Slim carbon tubes steer the wheels of a legged robot. Each tube end needs a hinged fitting that passes push and pull to a swivel. With sixteen on each robot, 32 are needed a year. The datum is the hinge pin's axis.

- Tube: 14 mm outside, 12 mm inside, its end 24 mm from the datum. It is cross-drilled 3.1 mm on both sides, 13 mm from its end, in line with the hinge pin.
- Swivel: an eye 8 mm thick with a 7 mm end radius, on a shank 14 mm wide. The eye's flats end 11 mm from the pin; beyond them the shank is round. It turns on a 5 mm steel dowel, 16 mm long, which must stay fixed in the fitting.
- The angle between tube and shank runs from 75° to 165°.
- Load: 260 N, push or pull, reversing.
- The pins at a tube's two ends must be parallel.
- Low mass; dry indoor use.

Most of the shape is round about the tube's axis, so it is turned from 7075-T6 bar, then milled for flats and slot.

The slot is 8.2 mm wide and leaves two cheeks of 3.9 mm, 16 mm over the flats, which is the dowel's length. The dowel is pressed into 4.98 mm bores and loads them with 260 / (2 × 3.9 × 5) = 7 MPa.

The slot's floor lies 10.5 mm from the pin. At the 75° end of the swing the shank's edge reaches about 9.7 mm, so a floor level with the 9 mm end radius would jam.

The 11.85 mm spigot goes 20 mm into the tube with a thin glue line. The bond sees only 260 / (π × 11.85 × 20) = 0.35 MPa. An M3 thread crosses the spigot and is cut in line with the pin's bore. Screws through the tube's drilled holes then clock both forks roughly alike, but their 0.1 mm of play in the holes could leave the two pins 0.9° out of parallel. So one flat of each fork, being square to its pin, rests on one of two equal parallels while the glue sets.

CAD program (build123d, mm):

```python
"""Tube fork."""

import math
from build123d import *

LIGHT_PRESS = 0.02
SEAT_LEAD = 0.3
TUBE_D, TUBE_BORE, FORK_R, FORK_L, FORK_SPIGOT, FORK_FLAT = 14, 12, 9, 24, 20, 8
SWIVEL_FLAT = 4
FORK_PIN_D = 5
FORK_THROAT = FORK_R + 1.5
FORK_PIN_SEAT = FORK_PIN_D - LIGHT_PRESS
TUBE_SCREW = 13
DOWNWARD = (Align.CENTER, Align.CENTER, Align.MAX)


def facing(way, points):
    """Places whose z looks out of the face."""
    return [Plane(origin=point, z_dir=way).location for point in points]


def corners(profile):
    """The corners (diameter, z) of a turned profile; a third number chamfers that corner."""
    out = []
    for k, (d, z, *chamfer) in enumerate(profile):
        if not chamfer:
            out.append((d, z))
            continue
        for other in (profile[k - 1], profile[(k + 1) % len(profile)]):
            share = chamfer[0] / math.hypot((other[0] - d) / 2, other[1] - z)
            out.append((d + (other[0] - d) * share, z + (other[1] - z) * share))
    return out


def half_section(profile, dome=0):
    """Half the section of a turned piece; dome is the radius of a half ball under z = 0."""
    with BuildSketch(Plane.XZ) as section:
        with BuildLine():
            Polyline([(d / 2, z) for d, z in corners(profile)], close=not dome)
            if dome:
                Line((0, profile[-1][1]), (0, -dome))
                CenterArc((0, 0), dome, -90, 90)
        make_face()
    return section.sketch


def bore(places, d, depth, lead=0):
    with Locations(*places):
        Cylinder(d / 2, depth, align=DOWNWARD, mode=Mode.SUBTRACT)
        if lead:
            Cone(d / 2, d / 2 + lead, lead, align=DOWNWARD, mode=Mode.SUBTRACT)


def flats(half, top, size):
    """Two flats across y, from the round end up to z = top."""
    with Locations(*[(0, side * (half + size / 2), top) for side in (1, -1)]):
        Box(2 * size, size, 2 * size, align=DOWNWARD, mode=Mode.SUBTRACT)


def cross_seat(d, half):
    """A seat through both flats, with a lead-in on each."""
    for side in (1, -1):
        bore(facing((0, side, 0), [(0, side * half, 0)]), d, 2 * half, SEAT_LEAD)


TUBE_FORK = [(2 * FORK_R, 0), (2 * FORK_R, FORK_L - 9), (TUBE_D + 1, FORK_L - 3), (TUBE_D + 1, FORK_L), (TUBE_BORE - 0.15, FORK_L),
             (TUBE_BORE - 0.15, FORK_L + FORK_SPIGOT, 1), (0, FORK_L + FORK_SPIGOT)]

with BuildPart() as fork:
    revolve(half_section(TUBE_FORK, dome=FORK_R), Axis.Z)
    flats(FORK_FLAT, FORK_L, FORK_L)
    with Locations((0, 0, FORK_THROAT)):
        Box(3 * FORK_R, 2 * SWIVEL_FLAT + 0.2, 3 * FORK_R, align=DOWNWARD, mode=Mode.SUBTRACT)
    cross_seat(FORK_PIN_SEAT, FORK_FLAT)
    bore(facing((0, 1, 0), [(0, TUBE_D / 2, FORK_L + TUBE_SCREW)]), 3, TUBE_D)

result = fork.part
```
